- Plate that closes the underside of the palm socket in a child's wrist-powered hand. The wearer presses the heel of the hand on it to grip.
- Datum: wrist axis seen from above, x toward the elbow, y toward the thumb; z = 0 on the palm's flat rim.
- Rim: about 61 mm wide outside at x = −8.5, 65 at x = −40. The plate starts at x = −8.5.
- Six 2.2 × 9.5 pan-head screws at (−14, ±28.2), (−31, −29.8), (−48, −27.9), (−64, 14), (−52, 28.2). Two conical sockets, 3.6 across, at (−21, ±29).
- Padded heel: 12 mm below the rim at the wrist edge, rising 14° toward the fingers; 4 mm flat in the middle, then 27 mm radius.
- Thumb: 15.6 wide, pivots at (−32.5, 38), points 53° off the forearm line and folds under the plate's edge.
- Load: 86 N downward at x = −34.
- 50 a year, each another size.

The heel needs 12 mm below the rim, so the plate is dished to the padding's own curve and runs out into a flat border that sits on the rim. It is PLA, printed in that shape, because forming a flat print would need a former for every size.

The 86 N bends the dish from side to side between the screws. The plate is therefore printed solid, standing on its wrist edge: the beads run across the dish and it needs no support. It is 4 mm thick, which leaves 5.5 mm of each screw in the rim.

Sixteen slots, 4.5 × 2 mm, stand at 9 mm pitch with unbroken bands across between the rows. Two low cones, 3.2 mm across, centre the plate while the screws go in through 2.6 mm holes. A notch 18 mm wide lets the thumb close, and the edge at the wearer's wrist is chamfered 1 mm.

The model, in build123d:

```python
"""Palm mesh. Slotted, dished plate under the palm; origin on the wrist axis seen from above, z = 0 on the palm's rim."""

from build123d import *

THUMB_AT = (-32.5, 38)
THUMB_SPLAY = 53             # in plan, from the forearm
FAR = 100                    # through all
MESH_T, MESH_CORNER, MESH_EDGE = 4, 3, 1
MESH_REAR = -8.5
MESH_OUTLINE = [(MESH_REAR, -30.4), (-34, -32.7), (-52.5, -30.6), (-55, -20), (-62, -6), (-67.5, 8), (-67.5, 22), (-56, 31.2), (-45, 32.4), (-22, 31.8), (MESH_REAR, 30.6)]
MESH_NOTCH = (-12.5, 18)     # clears the closing thumb
DISH_DEPTH, DISH_TILT, DISH_FLAT, DISH_R = 12, 14, 4, 27
MESH_SLOT, MESH_PITCH, MESH_GRID, MESH_MIDDLE = (4.5, 2), 9, (4, 4), (-32, 0)      # unbroken bands run across between the rows
MESH_SCREWS = [(-14, -28.2), (-31, -29.8), (-48, -27.9), (-64, 14), (-52, 28.2), (-14, 28.2)]
MESH_PEGS, PEG_D, PEG_H = [(-21, -29), (-21, 29)], 3.2, 1
MESH_SCREW_CLEAR = 2.6
DISH_AT = Pos(MESH_REAR, 0, -DISH_DEPTH) * Rot(0, DISH_TILT + 180, 0)      # on the dish's floor at its mouth, +x toward the fingers, +z outward


def peg(play=0):
    """A cone that centres the mesh on the rim."""
    return Solid.make_cone(PEG_D / 2 + play, PEG_D / 2 - PEG_H, PEG_H + play)


def dish(out):
    """All that lies within the mesh's dish, or so far outside its inner face."""
    with BuildPart() as trough:
        with BuildSketch(Plane.YZ):
            with Locations((0, -DISH_R)):
                SlotCenterToCenter(DISH_FLAT, 2 * (DISH_R + out))
        extrude(amount=FAR, both=True)
    return trough.part.moved(DISH_AT)


with BuildPart() as mesh:
    with BuildSketch():
        Polygon(*MESH_OUTLINE[::-1], align=None)
        fillet(vertices().filter_by(lambda corner: corner.X < MESH_REAR - 1), MESH_CORNER)
        with Locations(Pos(*THUMB_AT) * Rot(0, 0, THUMB_SPLAY) * Pos(MESH_NOTCH[0] + FAR / 2, 0)):
            RectangleRounded(FAR, MESH_NOTCH[1], MESH_CORNER, mode=Mode.SUBTRACT)
    extrude(amount=-2 * DISH_DEPTH)
    with BuildPart(mode=Mode.INTERSECT):
        Box(2 * FAR, FAR, 2 * MESH_T)
        add(dish(MESH_T))
    add(dish(0), mode=Mode.SUBTRACT)
    # the edges at the wearer's wrist
    chamfer(mesh.faces().filter_by(Plane.YZ).sort_by(Axis.X)[-1].edges(), MESH_EDGE)
    with BuildSketch():
        spots = GridLocations(MESH_PITCH, MESH_PITCH, *MESH_GRID).local_locations
        with Locations(*(Pos(*MESH_MIDDLE) * spot * Rot(0, 0, 90 * sum(divmod(k, MESH_GRID[1]))) for k, spot in enumerate(spots))):
            SlotOverall(*MESH_SLOT)
        with Locations(*MESH_SCREWS):
            Circle(MESH_SCREW_CLEAR / 2)
    extrude(amount=-2 * DISH_DEPTH, mode=Mode.SUBTRACT)
    with Locations(*MESH_PEGS):
        add(peg())

result = mesh.part
```
